The insulating base of a four-pole surge protector is a stack of slices, parted at the poles' middles, 17.8 mm apart. Design the slice between L1 and L2; 60,000 a year. Sizes in mm from its mid-plane, the rail's face (ahead) and centre line (up).
- Seams: ±8.9. Rivets of 3, ahead/up: 26.3/26.2, 3.3/28.7, 26.3/−26.3, 7/−35.5.
- TH35 rail, hooked on top; a latch bar crosses below.
- Cartridges: 17.6 wide, +21 to −23, stopping 13 ahead; their side walls run on to 10 ahead, +12.6 to −15.3; 6 x 1 blades at +6.5 and −19.6; signal pin 2 high at 0, 4.8 to 6.3 right of the pole's middle; coding key 2 high at −9, 0.5 to 3.4 right of it.
- Terminal screws at +35.25, blanking plugs at −35.25; straps 8 x 1.2.
- Lever axles of 2 at 7.7/31.
- Crossing it: earth bar 1.2 thick, 2.75 ahead, −9 to −21.4, with sockets 5.3 high; signal board 1.6 thick, +19.3 to +31 (to +37.5 at the header, from 1.5 left of the mid-plane), front 1.2 behind, with switches 6.5 tall and 5.8 high at +22.3.
- Signal header 12.8 x 7.2, centred on the left seam, 2.4 ahead, facing up.
- 6 kV impulses. All contents enter from the left.

Two live poles meet in this slice, so a 1.2 mm web stands between them and each terminal room opens towards its seam. Straps and levers can then be laid in from the side, and the mould opens along the rail. It needs two slides: one from ahead for the groove that takes the cartridges' side walls, and one from above for the space between the 1.2 mm high ribs on top at the two seams. PA6-GF30 V0 is stiff, insulating and flame-retardant.

A plain seam would give a short path along its faces. On the right, spigots round three rivets and 0.9 mm wall tongues cross it by 4.5 mm; the tongue between strap and switch crosses by 6.3 mm. Matching sockets on the left have 0.15 mm play a side.

Besides rivet holes, the web has a 1.8 mm slot for the board, wider at its switches, and a passage for the earth bar, 5.8 mm high at its sockets.

Half of the header's opening is cut in the top of the left seam, 6.55 mm deep for half of 12.8 mm. Because it is open on that side, the header slides in already soldered to its board.

CAD program (CadQuery, mm):

```python
"""Header section.

Sizes count from its mid-plane (x, to the right), the rail's face (y, backwards: ahead is negative) and the rail's centre line (z, up).
"""

from math import radians, tan
import cadquery as cq

PITCH = 17.8
DRAFT = 0.6
HALF = PITCH / 2
TOP, BACK, FACE, RECESS, RIDGE, RIDGE_Y = 42.5, 5.5, -44, -42, 44.5, -6.2
RAIL, LIP, DEEP_LIP = 35.4 / 2, 1.2, 1.6  # recess and hook slot for TH35 rails 1 and 1.5 thick, IEC 60715
FLOOR, BAY_TOP, BAY_BOTTOM, MOUTH, PLAY = -13, 21.2, -23.2, 29.3, 0.2  # the cartridges' bay
WALL, RAIL_WALL = 1.2, -2
INNER = FLOOR + WALL
GROOVE_W, GROOVE_Y, GROOVE_Z, GROOVE_MOUTH = 1.2, -9.5, 15.6, 1.9  # takes the side walls of the cartridges
RIVETS = [(-26.3, 26.2), (-3.3, 28.7), (-26.3, -26.3), (-7, -35.5)]
RIVET_D = 3
SPIGOT_D, SPIGOT_L, SEAM_PLAY, BOSS_D = 4.8, 4.5, 0.15, 6.6
SCREW_Z, ACCESS_D, WELL_D = 35.25, 7.5, 6.6
SCREW_L = 12.2
HEAD_D = 8
HEAD_H = 2.2
HEAD_Y = RECESS + 3.8  # the IEC 60529 finger enters the well by 2.2
STRAP_W = 8
STRAP_T = 1.2
STRAP_Z = 28.4
CAGE_T = 1.5
CAGE_W = 10.1
SHUTTER_L = 6
OPENING = 8.2
BRIDGE_Y, BRIDGE_W, BRIDGE_H = (-13.7, -12.4), 5.4, 1.2
TIP_Y = HEAD_Y + HEAD_H + SCREW_L
STRAP_Y, CAGE_Y, CAGE_DEPTH = TIP_Y + STRAP_T / 2, TIP_Y - PLAY - CAGE_T / 2, CAGE_T + PLAY + STRAP_T + OPENING
CHAMBER_Y, CHAMBER_Z = (HEAD_Y - PLAY, CAGE_Y + CAGE_DEPTH + CAGE_T / 2 + 0.1), (30.3, 40.2)
BLADE_X = (-3, 3)
LINE_Z = 6.5
EARTH_Z = -19.6
SOCKET_Y, RISER_Y, BAR_Z = -2.75, -10.15, (-21.4, -9)
LEG_PATH = [(RISER_Y, STRAP_Z), (STRAP_Y, STRAP_Z), (STRAP_Y, 40.9)]
STRAP_PATH = [(SOCKET_Y, LINE_Z - 4.7), (SOCKET_Y, LINE_Z + 4.5), (RISER_Y, LINE_Z + 4.5), *LEG_PATH]
LAP_T, LINER_Y, LINER_Z, RAIL_LAP_Z, BROW = 0.9, -11, (9.2, 26.3), (-3, 17), (-35.4, 39.45)
BARRIER_Y, BARRIER_Z, BARRIER_LAP = (-9.35, -8.4), (13, 27.5), 6.3  # between line strap and signal switch
PIN_X = (4.8, 6.3)
CODE_Z = -9
LATCH_SPRING = (0.6, 4, 11.5, 16.5, 12.8)
LATCH_W = 8
LUG_Z = (-28.5, -26)
GUIDE_Z = (-28, -24)
BOARD_Y = 1.2
BOARD_T = 1.6
PIVOT = (-7.7, 31)
AXLE_D = 2
HEADER_W = 12.8
HEADER_H = 7.2
HEADER_Y = BOARD_Y - HEADER_H / 2


def rect(u0, u1, v0, v1):
    return [(u0, v0), (u1, v0), (u1, v1), (u0, v1)]


def about(middle, size):
    return middle - size / 2, middle + size / 2


def flip(outline, way=-1):
    return [(u, way * v) for u, v in outline]


def inset(outline, depth):
    """Moves the sides of an outline inwards and keeps its corners sharp."""
    points = [cq.Vector(u, v) for u, v in outline]
    sides = list(zip(points, points[1:] + points[:1]))
    turn = 1 if sum(p.cross(q).z for p, q in sides) > 0 else -1
    normals = [cq.Vector(p.y - q.y, q.x - p.x).normalized() * turn for p, q in sides]
    return [p + (m + n) * (depth / (1 + m.dot(n))) for p, m, n in zip(points, normals[-1:] + normals[:-1], normals)]


def prism(outline, start, end, taper=DRAFT, plane="YZ", play=0):
    """Extrudes an outline from start to end along the plane's normal; it narrows by the draft."""
    frame = cq.Plane.named(plane)
    narrowing = abs(end - start) * tan(radians(taper))
    first = [frame.toWorldCoords((p.x, p.y, start)) for p in inset(outline, -play)]
    last = [frame.toWorldCoords((p.x, p.y, end)) for p in inset(outline, narrowing - play)]
    walls = [[first[i - 1], first[i], last[i], last[i - 1]] for i in range(len(first))]
    faces = [cq.Face.makeFromWires(cq.Wire.makePolygon(corners, close=True)) for corners in (first, last, *walls)]
    return cq.Workplane(obj=cq.Solid.makeSolid(cq.Shell.makeShell(faces)))


def rounds(places, d, start, end, taper=DRAFT):
    """Drafted bosses or holes along x."""
    length = abs(end - start)
    return cq.Workplane("XY").newObject([
        cq.Solid.makeCone(d / 2, d / 2 - length * tan(radians(taper)), length,
                          cq.Vector(start, y, z), cq.Vector(end - start, 0, 0))
        for y, z in places])


def half_pole(web):
    """The housing of half a pole: its web at x = 0, open at the terminals' middle."""
    outline = [(0, RAIL), (LIP - 0.1, RAIL), (DEEP_LIP, RAIL - 0.3), (DEEP_LIP + 0.1, 15.9), (3.5, 14.8), (BACK, 14.8),
               (BACK, 39.3), (RIDGE_Y, TOP), (RIDGE_Y, RIDGE), (-9.5, RIDGE), (-9.5, 43.5), (-8.8, 43.5), (-8.8, TOP),
               (-36.3, TOP), (-37, 41.5), (-39.5, 41.5), (-41, TOP), (-43.2, TOP), (FACE, 41.7),
               (FACE, MOUTH), (-30.6, 25.3), (-30.1, 22.8), (-27.6, BAY_TOP), (FLOOR, BAY_TOP),
               (FLOOR, BAY_BOTTOM), (-29.3, BAY_BOTTOM), (-29.6, -25.8), (-42, -MOUTH), (FACE, -MOUTH),
               (FACE, -41.7), (-43.2, -TOP), (BACK, -TOP), (BACK, -36), (LIP, -34.5),
               (LIP, GUIDE_Z[0]), (BACK, GUIDE_Z[0]), (BACK, GUIDE_Z[1]), (0.7, GUIDE_Z[1]), (0.7, -RAIL), (0, -RAIL)]
    (front, rear), (low, high) = CHAMBER_Y, CHAMBER_Z
    under, over = about(STRAP_Z, STRAP_T + 0.3)
    jaw, slot, ledges = TIP_Y + STRAP_T, CAGE_Y + CAGE_DEPTH + SHUTTER_L + 0.3, about(SCREW_Z, HEAD_D - 2)
    chamber = [(front, low), (front, ledges[0]), (RECESS + 1.3, ledges[0]), (RECESS + 1.3, ledges[1]), (front, ledges[1]), (front, BROW[1]),
               BROW, (BROW[0], high), (slot, high), (slot, 38.3), (rear, 38.3), (rear, under), (jaw - 0.1, under),
               (TIP_Y - PLAY, 29), (TIP_Y - PLAY, low)]
    terminal = [chamber, [(-32.5, 28.4), (-29.9, 28.4), (-29.9, 26.9), (-32.5, 27.5)]]
    signal_prop, earth_prop = ([(rear + WALL, 37.1), (rear + WALL, low), (BARRIER_Y[0], low), (BARRIER_Y[1], 29.4), (BARRIER_Y[1], end),
                                (BARRIER_Y[0], end), (BARRIER_Y[0], over), (INNER, over)] for end in (BARRIER_Z[0], 26))  # back the straps
    signal = [(INNER, -4), (RAIL_WALL, -4), (RAIL_WALL, 19.1), (4.3, 19.1), (4.3, 38.3), (RIDGE_Y, 41.2), (RIDGE_Y, 37.1), *signal_prop,
              (INNER, under), (LINER_Y, under - 0.7), (LINER_Y, LINER_Z[0]), (INNER, LINER_Z[0])]
    keeper = SOCKET_Y - STRAP_T / 2 - PLAY
    earth = [(INNER, -16.5), (keeper, -16.5), (keeper, -15.3), (INNER, -15.3), (INNER, -5.2), (RAIL_WALL, -5.2), (RAIL_WALL, -24.4),
             (-4.4, -24.4), (-4.4, -32.5), (-10, -32.5), (-10, -37.1), *flip(earth_prop)]
    seat, coil_room = LUG_Z[0] - LATCH_SPRING[-1], LATCH_SPRING[1] / 2 + PLAY
    latch = [(-3.3, -25.6), (0, -25.6), (0, -37.2), (4.5, -37.2), (4.5, seat), (-3.3, seat)]
    grip = STRAP_W / 2 + 0.15

    half = prism(outline, 0, HALF)
    for room in [*terminal, *map(flip, terminal), signal, earth, latch, rect(-22.8, FLOOR, BAY_TOP + WALL, under - WALL),
                 rect(-22.8, FLOOR, WALL - under, BAY_BOTTOM - WALL), rect(RIDGE_Y, -4.4, seat, -38.3), rect(2.7, 4.3, 16.3, 18),
                 rect(FACE + 1.4, front - WALL, -40.6, -30.6)]:
        half = half.cut(prism(room, HALF, web))
    ribs = [(rect(BROW[0], rear + 0.5, *about(way * (SCREW_Z + dz), 1)), (CAGE_W + CAGE_T) / 2 + PLAY) for way in (1, -1) for dz in (-3, 2.5)]
    ribs += [(rect(-3.7, 0.5, *about(z, 1)), coil_room + 0.1) for z in (-33, -39.3)]
    ribs += [(rect(keeper - WALL, RAIL_WALL + 0.5, LINE_Z - 6, LINE_Z - 3.2), 0)]
    for rib, free in ribs:  # guide cages, shutters and the latch spring, and hold the strap's end
        half = half.union(prism(rib, 0.3, HALF - free))
    half = (
        half.cut(prism(rect(keeper, RAIL_WALL - 0.1, STRAP_PATH[0][1] - PLAY, LINE_Z), HALF, HALF - grip))
        .union(prism(rect(FLOOR + 0.5, GROOVE_Y + 1.3, -GROOVE_Z - 1.2, GROOVE_Z + 1.2), 0.3, GROOVE_W + 1))
        .cut(prism(rect(-GROOVE_Z, GROOVE_Z, -GROOVE_W, GROOVE_W), FLOOR - 0.1, GROOVE_Y, plane="ZX"))
        .cut(prism([(-GROOVE_MOUTH, FLOOR), (GROOVE_MOUTH, FLOOR), (0, FLOOR + 2.2)], *about(0, 2 * GROOVE_Z - 0.1), 0, "XY"))
        .union(rounds([RIVETS[1]], BOSS_D, 0.3, HALF))
        .union(prism(rect(-10, -5.6, over + 0.1, PIVOT[1] + 2.1), 0.3, 3.2))  # bearing of the signal lever
        .cut(rounds([PIVOT], AXLE_D + 0.25, 3.2, 1.3))
    )
    for z, wide, deep in ((LINE_Z, 1.7, BLADE_X[1] + 0.3), (EARTH_Z, 1.7, BLADE_X[1] + 0.3), (0, 3.2, PIN_X[1] + 0.45), (CODE_Z, 2.7, 3.9)):
        half = half.cut(prism(rect(FLOOR - 1, INNER + 0.5, *about(z, wide)), HALF, HALF - deep))  # blades, pin, key
    half = half.cut(prism(rect(LIP - 0.1, 4.5, -TOP - 1, -RAIL - 1.5), HALF, HALF - LATCH_W / 2 - PLAY))  # latch guide
    half = half.cut(prism(rect(-1, 2, -38, LUG_Z[1]), HALF, HALF - coil_room))
    back = jaw + OPENING
    mouth = [(0, jaw - 0.1), (2.7, jaw), (2.75, jaw + 0.7), (OPENING / 2, jaw + 2), (OPENING / 2, back), (0, back + 0.1)]
    funnel = [(-1, -29.6), (1.2, -29.3), (4.55, -25), (4.55, back + 0.45), (-1, back + 0.55)]
    dent = [(0, -12.3), (3, -12.2), (3, -10.3), (0, -10.2)]  # the rear entry is shut: combs go into the wire mouth
    for way, face in ((1, RECESS), (-1, FACE)):
        half = half.cut(prism(flip(rect(rear - 0.5, INNER + 0.5, under + 0.03, over - 0.03), way), HALF, HALF - grip))  # strap slots
        half = half.cut(prism(flip(rect(*about(STRAP_Y, STRAP_T + 0.3), 39, 41.05), way), HALF, HALF - grip))
        for hollow, deep, slope in ((mouth, 3, 0), (funnel, 0.35, 50), (dent, 1, 0)):
            half = half.cut(prism([(HALF - x, y) for x, y in hollow], way * TOP, way * (TOP - deep), slope, "XY"))
        depth = HEAD_Y - face
        well = (
            cq.Workplane("XY", origin=(HALF, face, way * SCREW_Z))
            .polyline([(0, -depth), (ACCESS_D / 2, -depth), (ACCESS_D / 2, 0), (WELL_D / 2, (ACCESS_D - WELL_D) / 2),
                       (WELL_D / 2, depth), (0, depth)])
            .close()
            .revolve(360, (0, 0, 0), (0, 1, 0))
        )
        half = half.cut(well)
    return (
        half.union(prism(rect(*BRIDGE_Y, TOP - PLAY, TOP + BRIDGE_H), HALF - BRIDGE_W / 2, HALF))
        .cut(prism([(-45, 28), (RECESS, 28), (RECESS, 40.3), (-40.4, 41.9), (-40.4, 43), (-45, 43)], HALF, HALF - 4.5))
        .cut(prism(rect(-10, -7.3, TOP - 0.2, RIDGE + 1), HALF, HALF - 4))  # notch in the ridge
    )


def two_halves():
    front, rear = BOARD_Y - 0.1, BOARD_Y + BOARD_T + 0.1
    board = [(-6.4, 19.2), (rear, 19.2), (rear, 20.6), (4.1, 20.6), (4.1, 24), (rear, 24), (rear, 31.15),
             (front, 31.15), (front, 25.35), (-6.4, 25.35)]
    low, high = about(EARTH_Z, 5.8)
    bar = [(-11.5, low), (RAIL_WALL, low), (RAIL_WALL, BAR_Z[1] + PLAY), (-3.6, BAR_Z[1] + PLAY), (-3.6, high), (-7, high),
           (-11.5, high - 0.8)]
    return (
        half_pole(WALL / 2)
        .mirror("YZ", union=True)
        .cut(prism(board, -1, 1, 0))  # passage of the board
        .cut(prism(bar, -1, 1, 0))  # passage of the earth bar with its sockets
    )


# Spigots round the rivets and tongues in the walls cross each seam and lengthen the creepage
(low, high), (y, z), start, end = CHAMBER_Z, BROW, HEAD_Y - 2, TIP_Y - WALL
roof = [(start, z), (y, z), (y, high), (end, high), (end, high + LAP_T), (y - LAP_T, high + LAP_T), (y - LAP_T, z + LAP_T), (start, z + LAP_T)]
laps = [(lap, SPIGOT_L) for lap in (roof, rect(start, RIVETS[0][0] - 2, low - LAP_T, low), rect(LINER_Y - LAP_T, LINER_Y, *LINER_Z),
                                    rect(RAIL_WALL, RAIL_WALL + LAP_T, *RAIL_LAP_Z))] + [(rect(*BARRIER_Y, *BARRIER_Z), BARRIER_LAP)]

section = two_halves().union(rounds(RIVETS[:3], SPIGOT_D, HALF, HALF + SPIGOT_L))
for lap, length in laps:
    section = section.union(prism(lap, HALF, HALF + length))

section = section.cut(rounds(RIVETS[:3], SPIGOT_D + 2 * SEAM_PLAY, -HALF, SPIGOT_L + PLAY - HALF))
for lap, length in laps:
    section = section.cut(prism(lap, -HALF, length + PLAY - HALF, play=SEAM_PLAY))

section = section.cut(rounds(RIVETS, RIVET_D + 0.1, HALF + SPIGOT_L, -HALF, -DRAFT))
header = prism(rect(*about(HEADER_Y, HEADER_H + 0.3), 37, TOP + 1), -HALF, HEADER_W / 2 + 0.15 - HALF)

result = section.cut(header)
```
